- Turns one reel of a tape cartridge; two per drive, 100,000 a year.
- Heights count from the deck. It runs on a fixed 3 mm steel pin, whose 5.4 mm head has its underside at 3.45 mm. A wave washer, 7 mm across and 0.5 mm high in place, sits under that head and gives drag.
- Drive: an idler with 42 teeth, module 0.5, 20.5 mm away when engaged, at heights of 1.1 to 3.1 mm.
- Cartridge: its floor comes down to 3.7 mm, and the reel must be carried 2 to 3 mm above that. The reel's hub is 10 mm across its driving teeth and 12 mm across the gaps.
- Brake: a felt pad presses on the rim, 9 mm from the axis, at heights up to 1 mm.
- Tape pull is up to 0.15 N, on a pack of less than 22.5 mm radius.

Torque is tiny: 0.15 x 22.5 = 3.4 Nmm, or 0.34 N at the teeth. Smooth running on the pin and against the felt matters more, so the table is moulded in acetal.

The idler's centre distance gives 40 teeth. They are 1.7 mm high and end 0.6 mm under the cartridge's floor. Below them a skirt 18 mm across is the brake's drum.

A ring at 6.1 mm carries the reel, 2.4 mm above the cartridge's floor. The spindle is 9.8 mm across and bevelled at the top to find the hub. Three ribs reach out to 11.8 mm between the hub's teeth and drive it.

The spindle is hollow, with its floor at 2.95 mm, so the washer and the pin's head sit inside it and take no height. A groove from below keeps the ring's walls thin.

The part in FreeCAD (millimetres):

```python
"""Reel table. Its seat lifts the reel off the cartridge's floor; three ribs drive the hub, and the skirt under its teeth is the brake's drum."""

from math import acos, cos, degrees, pi, radians, sin, tan
import FreeCAD as App
import Part
from FreeCAD import Vector


def polar(r, angle):
    return Vector(r * cos(radians(angle)), r * sin(radians(angle)), 0)


SHEET = 1
BASE = 0.6
UNDER = BASE + 6
DECK = UNDER + SHEET
PIN_HOLE = 3.2
BACKLASH = 0.12
BRAKE_R = 9
REEL_MODULE = 0.5
REEL_Z = 40
REEL_LEVEL = (8.7, 10.7)
TABLE_FLOOR, TABLE_SEAT, TABLE_TOP = 2.95, 6.1, 10.6


def teeth(module, count):
    """An involute gear's outline, 20 degrees, with a tooth on +x."""
    pitch = module * count / 2
    base, root, tip = pitch * cos(radians(20)), pitch - 1.25 * module, pitch + module
    involute = lambda r: tan(acos(base / r)) - acos(base / r)
    half = lambda r: degrees((module * pi / 2 - BACKLASH / 2) / (2 * pitch) + involute(pitch) - involute(max(r, base)))
    radii = (root, (root + tip) / 2, tip)
    flanks = []
    for k in range(count):
        flanks.append([polar(r, 360 * k / count - half(r)) for r in radii])
        flanks.append([polar(r, 360 * k / count + half(r)) for r in radii[::-1]])
    edges = []
    for flank, following in zip(flanks, flanks[1:] + flanks[:1]):
        edges.append(Part.Arc(*flank).toShape())
        edges.append(Part.LineSegment(flank[2], following[0]).toShape())
    return Part.Wire(edges)


def turned(profile):
    """The piece that this (r, z) section gives about z."""
    points = [Vector(r, 0, z) for r, z in profile]
    face = Part.Face(Part.makePolygon(points + points[:1]))
    return face.revolve(Vector(0, 0, 0), Vector(0, 0, 1), 360)


low, high = REEL_LEVEL[0] + 0.3 - DECK, REEL_LEVEL[1] - DECK

body = turned([(PIN_HOLE / 2, 0), (3.5, 0), (3.5, low), (5, low), (5.1, TABLE_SEAT - 1.4), (6.1, TABLE_SEAT - 1.4), (6.2, low), (7.6, low),
               (7.5, TABLE_SEAT), (4.9, TABLE_SEAT), (4.85, TABLE_TOP - 0.9), (4.4, TABLE_TOP), (3.75, TABLE_TOP), (3.6, TABLE_FLOOR),
               (PIN_HOLE / 2, TABLE_FLOOR)])

gear = Part.Face(teeth(REEL_MODULE, REEL_Z)).extrude(Vector(0, 0, high - low)).translated(Vector(0, 0, low))
gear = gear.cut(Part.makeCylinder(7, high - low, Vector(0, 0, low)))

skirt = Part.makeCylinder(BRAKE_R, low - 0.2, Vector(0, 0, 0.2)).cut(
    Part.makeCylinder(BRAKE_R - 1.2, low - 0.2, Vector(0, 0, 0.2)))

# The wedge narrows along y, so it is stood up before it goes to its place
inset = 3 * tan(radians(8))
rib = Part.makeWedge(-0.9, 0, -0.65, -0.65 + inset, -0.9 + inset,
                     0.9, 3, 0.65, 0.65 - inset, 0.9 - inset)
rib = rib.rotated(Vector(0, 0, 0), Vector(1, 0, 0), 90).translated(Vector(5, 0, TABLE_SEAT))
ribs = [rib.rotated(Vector(0, 0, 0), Vector(0, 0, 1), angle) for angle in (0, 120, 240)]

result = body.multiFuse([gear, skirt] + ribs).removeSplitter()
Part.show(result)
```
